Please design the seal between a drone's nose shell and the canopy above it. The nose stays on; the canopy is lifted off at every battery change and set down again by hand, with two thumb screws.

Datum: aircraft centre, nose toward −y. The nose has a flat rim 7 mm wide, whose outer edge runs through (−90, −108), (−47, −170), (47, −170) and (90, −108). The canopy has a matching flat ledge. With the canopy screwed down, the two faces are 2 mm apart. The thumb screws go in from the sides at y = −78: they lock the canopy, but do not draw it down. Each clamps the middle of a tab, 24 mm wide, on which the canopy stands. Both shells are nylon and may be a few tenths of a millimetre out of flat.

It must keep out moderate rain from −15 to +50 °C, and must not hold the canopy up off its seats. We need 40 a year.

The shells are not quite flat and are closed by hand, so the seal must be soft and have travel to spare. Closed-cell EPDM foam does both and takes up no water. At 3 mm thick it is squeezed to 2 mm, a third of its height. That leaves enough travel for a few tenths of error.

A seal as wide as the rim, though, would push too hard and could lift the canopy's front off its seats. Even soft EPDM foam presses with some 20 to 45 kPa at this squeeze, which on that strip's 1,580 mm² is 30 to 70 N. The canopy would tip about the rear edges of its tabs, 12 mm behind the screws. The seal acts about 84 mm ahead of those edges, so that push would tip the canopy with 2.5 to 6 N m. The screws' collars keep the canopy on, but have 0.2 mm of play in the tabs, so only friction keeps the front from rising. Two M4 screws tightened by hand, at about 400 N each, grip both faces of their tabs. At a friction coefficient of 0.2 that is 320 N, which holds only 3.8 N m. So the strip is only 3 mm wide, which leaves 720 mm², and the foam is a grade that presses with no more than 30 kPa at a third squeeze. That leaves 22 N and 1.8 N m, about half of what the screws hold. The canopy must still be pressed down by hand until both screws are home.

The strip follows the front and both cheeks in one piece, so there is no joint for water at the corners. It ends at y = −108, where the nose ends. It is glued to the nose's rim, so it stays there when the canopy is lifted off. It covers only the outer part of the rim, and stays 0.2 mm inside the outer edge, so that it does not show or catch when the canopy is set down.

It is a flat outline, cut from sheet by laser without a die. The foam must be free of neoprene and PVC, which give off hydrogen chloride under the laser.

The part in CadQuery (millimetres):

```python
"""Canopy gasket."""

import math
import cadquery as cq

HULL_OUTLINE = ((90, 108), (47, 170))
GASKET_W = 3  # less than the nose's 7 mm rim, so that the foam does not lift the canopy's front
GASKET_T = 3  # EPDM foam that presses with no more than 30 kPa at a third squeeze


def octagon(quarter, inset=0.0):
    """The eight corners of an outline that is symmetric about both axes."""
    (a, b), (c, d) = quarter
    slope = math.atan2(a - c, d - b)
    b, c = b - inset * math.tan(slope / 2), c - inset * math.tan(math.pi / 4 - slope / 2)
    a, d = a - inset, d - inset
    return [(a, -b), (a, b), (c, d), (-c, d), (-a, b), (-a, -b), (-c, -d), (c, -d)]


def nose_band(outside, inside, thickness):
    """The strip along the front and both cheeks, between two insets of the hull's outline."""
    ring = (
        cq.Workplane("XY")
        .polyline(octagon(HULL_OUTLINE, outside)).close()
        .polyline(octagon(HULL_OUTLINE, inside)).close()
        .extrude(thickness)
    )
    nose = (
        cq.Workplane("XY", origin=(0, -HULL_OUTLINE[0][1] - 50, 0))
        .rect(200, 100)
        .extrude(thickness)
    )
    return ring.intersect(nose)


result = nose_band(0.2, 0.2 + GASKET_W, GASKET_T)
```
